Inside a swing clamp, a fixed shaft must turn the rising rod by way of three 4 mm balls. From the underside of its foot (z = 0), the foot stands in a 12 mm bore that ends at z = 9. Below it, 0.2 mm away, the floor has a slot 10 x 4.15 mm, 1.7 deep, along x. A 3 mm m6 pin crosses along x at z = 3, and a 1.5 mm O-ring above it seals the bore. The balls' centres lie 5.6 mm from the axis, 120 degrees apart, the first on +x, at z = 16.5 when down. They run in a ring bored 10 mm and rise 26.3 mm: 12 straight, then 90 degrees (within 1.5) clockwise from above over 14, then straight. The hollow rod, 10.5 mm inside, closes at z = 49. Stalled, it loads the shaft with 804 N and 5.9 N m. The balls must not run off when the clamp is opened. 3,000 a year.

Rubbing balls need a hard track, so the shaft is 42CrMo4: turned, its grooves ball-milled on a fourth axis, which turns the shaft in step with the feed, hardened through, ground and polished.

The stem is 9.9 mm across and ends at z = 48, 1 mm short of where the rod closes. Each groove is a pointed arch of 2.2 mm radius, about 1.4 mm deep. A ball bears on a flank 40 degrees from the root, not on the bottom. The groove winds 90.5 degrees; the extra half degree makes up for play. It is eased over 2.5 mm at both ends of the turn, so the arm starts and stops gently.

Side play is 0.025 mm in the straights, which place the arm, and 0.07 mm in the turn. The grooves close 1 mm beyond each end of the 26 mm, which keeps the balls on the shaft.

The foot is 11.94 mm across, with a 4 mm wide tang that lines up the pin's hole.

The part in CadQuery (millimetres):

```python
"""Cam shaft."""

import math
import cadquery as cq

STRAIGHT_STROKE = 12
SWING_STROKE = 14
STROKE = STRAIGHT_STROKE + SWING_STROKE
SWING = -90  # left-hand: clockwise from above while rising
FINE_EDGE = 0.3
LEAD = 0.5  # lead-in of seats and spigots
CENTRE_D = 2.5  # 60 degree centre hole for the tailstock
CENTRE_DEPTH = CENTRE_D / 2 / math.tan(math.radians(30))
RECESS_DEPTH = 3.5
CORD_GROOVE_W = 2
CORD_GROOVE_DEPTH = 1.2
SPIGOT_H = 9.5
COVER_RING_Z = 6
CAM_FOOT_L = 9
SEAT_D = 12
TANG_D, TANG_W, TANG_H = 7, 4, 1.5  # under the cam shaft's foot; it lines up the pin's holes
PIN_D = 3
PIN_Z = 3.5
FLOOR_Z = RECESS_DEPTH + SPIGOT_H
BALL_Z = 7.5
BALLS, BALL_D, BALL_R = 3, 4, 5.6  # count, size and the radius of their centres
FLANK_R, CONTACT_ANGLE = 2.2, 40  # the grooves are pointed arches: a ball bears on a flank, this far from the root
SIDE_PLAY, HELIX_PLAY = 0.025, 0.07  # a side: close in the straights, which place the arm, and free in the helix
CAM_TWIST = SWING - 0.5  # the swing, and the play that it loses at each reversal
FLARE_ANGLE, FLARE_L = 45, 1.2  # from this angle the flanks run straight, which keeps the lips off the ball
BLEND, OVERRUN = 2.5, 1  # easing at each end of the helix; groove beyond each end of the stroke
CARRIER_BORE = 10
CAM_D, CAM_L = CARRIER_BORE - 0.1, 48
CAM_FOOT_D = SEAT_D - 0.06  # the shaft can lean on its pin, and so leaves the side load to the wear ring
RELIEF_D, RELIEF_W = 9.4, 2  # grinding relief
CAM_Z = FLOOR_Z - CAM_FOOT_L
CAM_PIN_Z = RECESS_DEPTH + PIN_Z - CAM_Z
CAM_RING_Z = RECESS_DEPTH + COVER_RING_Z - CAM_Z
TRACK_Z = CAM_FOOT_L + BALL_Z  # the balls' height on the shaft when retracted


def ring(inner_d, outer_d, z, width):
    """A groove's tool or a plain ring."""
    return cq.Workplane("XY", origin=(0, 0, z)).circle(outer_d / 2).circle(inner_d / 2).extrude(width)


def outward(angle):
    return cq.Vector(math.cos(math.radians(angle)), math.sin(math.radians(angle)), 0)


def swing_at(lift):
    """The cam's law: the rod's angle at this lift; straight, eased into a helix, and eased out of it."""
    s = min(max(lift - STRAIGHT_STROKE, 0), SWING_STROKE)
    rate = CAM_TWIST / (SWING_STROKE - BLEND)
    if s < BLEND:
        return rate * s**2 / (2 * BLEND)
    if s > SWING_STROKE - BLEND:
        return CAM_TWIST - rate * (SWING_STROKE - s) ** 2 / (2 * BLEND)
    return rate * (s - BLEND / 2)


def track_point(lift):
    """The first ball's centre on the cam shaft at this lift."""
    return outward(swing_at(lift)) * BALL_R + cq.Vector(0, 0, TRACK_Z + lift)


def track_plane(lift):
    """Square to the first groove through the ball's centre; its Y points away from the shaft."""
    along = (track_point(lift + 1e-7) - track_point(lift - 1e-7)).normalized()
    return cq.Plane(origin=track_point(lift), xDir=outward(swing_at(lift)).cross(along), normal=along)


def flank_point(lift, angle=None, radius=FLANK_R, flare=0):
    """In that plane: the point at this angle and radius about the flank's centre, moved on along the tangent by flare; without an angle, the root."""
    eased = min(max(min(lift - STRAIGHT_STROKE, STROKE - lift) / BLEND, 0), 1)
    play = SIDE_PLAY + eased * (HELIX_PLAY - SIDE_PLAY)
    contact = math.radians(CONTACT_ANGLE)
    centre_x = play - (FLANK_R - BALL_D / 2) * math.sin(contact)
    centre_y = (FLANK_R - BALL_D / 2) * math.cos(contact)
    a = math.asin(-centre_x / radius) if angle is None else math.radians(angle)
    return (
        centre_x + flare * math.cos(a) + radius * math.sin(a),
        centre_y + flare * math.sin(a) - radius * math.cos(a),
    )


def groove_section(lift, half=False):
    root, contact, shoulder = (flank_point(lift, angle) for angle in (None, CONTACT_ANGLE, FLARE_ANGLE))
    lip = flank_point(lift, FLARE_ANGLE, flare=FLARE_L)
    section = cq.Workplane(track_plane(lift)).moveTo(*root).threePointArc(contact, shoulder).lineTo(*lip)
    if half:
        return section.lineTo(0, lip[1]).close()
    return (
        section.lineTo(-lip[0], lip[1])
        .lineTo(-shoulder[0], shoulder[1])
        .threePointArc((-contact[0], contact[1]), root)
        .close()
    )


foot = cq.Workplane("XY").circle(CAM_FOOT_D / 2).extrude(CAM_FOOT_L).faces("<Z").chamfer(LEAD)
rod = cq.Workplane("XY").circle(CAM_D / 2).extrude(CAM_L).faces(">Z").chamfer(LEAD)
shaft = (
    foot.rotate((0, 0, 0), (0, 0, 1), 90)
    .union(rod.rotate((0, 0, 0), (0, 0, 1), 60))
    .cut(ring(SEAT_D - 2 * CORD_GROOVE_DEPTH, SEAT_D, CAM_RING_Z, CORD_GROOVE_W))
    .cut(ring(RELIEF_D, SEAT_D, CAM_FOOT_L, RELIEF_W))
)

# Tang
tang_x = math.sqrt((TANG_D / 2) ** 2 - (TANG_W / 2) ** 2)
tang = (
    cq.Workplane("XY")
    .moveTo(-tang_x, -TANG_W / 2)
    .lineTo(tang_x, -TANG_W / 2)
    .threePointArc((TANG_D / 2, 0), (tang_x, TANG_W / 2))
    .lineTo(-tang_x, TANG_W / 2)
    .threePointArc((-TANG_D / 2, 0), (-tang_x, -TANG_W / 2))
    .close()
    .extrude(-TANG_H)
)
shaft = shaft.union(tang)

# Hole of the fixing pin
shaft = shaft.cut(cq.Workplane("YZ", origin=(0, 0, CAM_PIN_Z)).circle(PIN_D / 2).extrude(SEAT_D, both=True))
sink_r = PIN_D / 2 + FINE_EDGE
for side in (1, -1):
    countersink = cq.Solid.makeCone(
        sink_r, 0, sink_r, cq.Vector(side * CAM_FOOT_D / 2, 0, CAM_PIN_Z), cq.Vector(-side, 0, 0)
    )
    shaft = shaft.cut(cq.Workplane(obj=countersink))

centre_hole = cq.Solid.makeCone(CENTRE_D / 2, 0, CENTRE_DEPTH, cq.Vector(0, 0, CAM_L), cq.Vector(0, 0, -1))
shaft = shaft.cut(cq.Workplane(obj=centre_hole))

# One ball groove: straight, a quarter turn, straight. Its closed ends keep shaft and piston together when the cover is off
helix = [STRAIGHT_STROKE + k / 2 for k in range(2 * SWING_STROKE + 1)]
groove = [
    groove_section(-OVERRUN).extrude(OVERRUN + STRAIGHT_STROKE),
    cq.Workplane(obj=cq.Solid.makeLoft([groove_section(lift).val() for lift in helix])),
    groove_section(STROKE).extrude(OVERRUN),
]
for lift, way in ((-OVERRUN, 1), (STROKE + OVERRUN, -1)):
    groove.append(groove_section(lift, half=True).revolve(180, (0, 0, 0), (0, way, 0)))

for k in range(BALLS):
    for stretch in groove:
        shaft = shaft.cut(stretch.rotate((0, 0, 0), (0, 0, 1), k * 360 / BALLS))

result = shaft
```
